- Two cabinet doors meet in the middle of an opening. Behind their joint, this part stops both and gives their locks something to grip.
- Datum: the joint's centre at mid-height, on the doors' outer face; z points in.
- Doors: edges 10 deep, with a 2 mm gap between them.
- Locks: axes at x ±27, mid-height. Each cam is 14 wide and 2 thick, reaches 23 from its axis and turns a quarter. Its front face lies at z 19.5.
- Rails above and below, 348 apart, each with an 8 mm slot at z 20.
- Depth: stay within the rails, z 10 to 40. The cabinet's floor, a 2 mm sheet, lies on the lower rail from z 32 inward.
- Load: a 100 N pull on a locked door.
- 180 a year.

A channel gives a flat stop in front and a flange beside each lock. It is bent from 1.5 mm DC01, 30 mm wide and 21 mm deep, and powder coated. Its face lies at z 10 and laps about 14 mm behind each door. Its back edge lies at z 31, 1 mm short of the floor's edge. A depth of 22 mm would touch the floor, with no gap for the coat and the tolerance of the bends.

Each flange stands 12 mm from its lock's axis. As the 23 mm cam turns, it crosses the flange up to √(23² − 12²) = 19.6 mm from mid-height. The keeper slot is therefore 44 mm long, and works for a cam turning either way. Its front edge is at z 19, so the closed door has 0.5 mm of play. A 100 N pull on 14 × 1.5 mm of edge gives about 5 MPa.

Top and bottom are bent in too, with one 5.5 mm hole each over the rail slots. The height of 347 mm leaves 1 mm for a shim at the top.

The part in FreeCAD (millimetres):

```python
"""Mullion. A channel behind the meeting edges of two doors: their stop, and the keeper of both locks.

The origin is the middle of its front face: 10 behind the doors' outer face, and 0.5 below the opening's mid-height.
"""

import math

import FreeCAD as App
import Part
from FreeCAD import Vector

CLEARANCE = {3: 3.4, 4: 4.5, 5: 5.5, 6: 6.6, 8: 9}
SHEET = 1.5
PZ = Vector(0, 0, 1)


def block(x0, x1, y0, y1, z0, z1):
    return Part.makeBox(x1 - x0, y1 - y0, z1 - z0, Vector(x0, y0, z0))


def flange(corner, outward, rising, width, height, thickness=SHEET, ears=0.0):
    """A leg bent square at a radius of one thickness. corner: the middle of the sharp outside edge; ears widen the leg beyond its bend."""
    along = outward.cross(rising)
    reach = 2 * thickness

    def point(u, v, w):
        return corner + outward * u + rising * v + along * w

    def on_bend(radius, angle, w):
        a = math.radians(angle)
        return point(-reach + radius * math.sin(a), reach - radius * math.cos(a), w)

    w = -width / 2
    outer = [on_bend(reach, angle, w) for angle in (0, 45, 90)]
    inner = [on_bend(thickness, angle, w) for angle in (90, 45, 0)]
    bend = Part.Wire([
        Part.Arc(*outer).toShape(),
        Part.LineSegment(outer[-1], inner[0]).toShape(),
        Part.Arc(*inner).toShape(),
        Part.LineSegment(inner[-1], outer[0]).toShape(),
    ])

    w = -width / 2 - ears
    leg = Part.makePolygon([
        point(-thickness, reach, w),
        point(0, reach, w),
        point(0, height, w),
        point(-thickness, height, w),
        point(-thickness, reach, w),
    ])
    return [
        Part.Face(bend).extrude(along * width),
        Part.Face(leg).extrude(along * (width + 2 * ears)),
    ]


def pan(width, height, depth, rising=PZ, thickness=SHEET):
    """A sheet with its outer face on z = 0 and all four edges bent toward rising."""
    inner_w, inner_h = width - 4 * thickness, height - 4 * thickness
    sheet = block(-inner_w / 2, inner_w / 2, -inner_h / 2, inner_h / 2, *sorted((0, rising.z * thickness)))
    flanges = []
    for side in (1, -1):
        flanges += flange(Vector(side * width / 2, 0, 0), Vector(side, 0, 0), rising, inner_h, depth, thickness, ears=thickness - 0.3)
        flanges += flange(Vector(0, side * height / 2, 0), Vector(0, side, 0), rising, inner_w, depth, thickness, ears=thickness - 0.3)
    return sheet.multiFuse(flanges).removeSplitter()


FRAME_Z0, FRAME_Z1 = 100, 608
CELL = 40  # stock 40 x 80 profile with 8 mm slots
OPENING_Z0, OPENING_Z1 = FRAME_Z0 + 2 * CELL, FRAME_Z1 - 2 * CELL
OPENING_H = OPENING_Z1 - OPENING_Z0
PANEL_SHIM = 1  # the mullion stands on the lower rail, and is shimmed to the upper one
PANEL_H = OPENING_H - PANEL_SHIM
DOOR_DEPTH = 10
MULLION_W = 30
MULLION_DEPTH = 21  # it ends 1 short of the floor's edge
KEEPER = (44, 9, 14)

half, (length, z0, z1) = PANEL_H / 2, KEEPER
mullion = pan(MULLION_W, PANEL_H, MULLION_DEPTH)
mullion = mullion.cut(block(-MULLION_W, MULLION_W, -length / 2, length / 2, z0, z1))
for side in (1, -1):
    place = Vector(0, side * half, CELL / 2 - DOOR_DEPTH)
    mullion = mullion.cut(Part.makeCylinder(CLEARANCE[5] / 2, SHEET, place, Vector(0, -side, 0)))

result = mullion
Part.show(result)
```
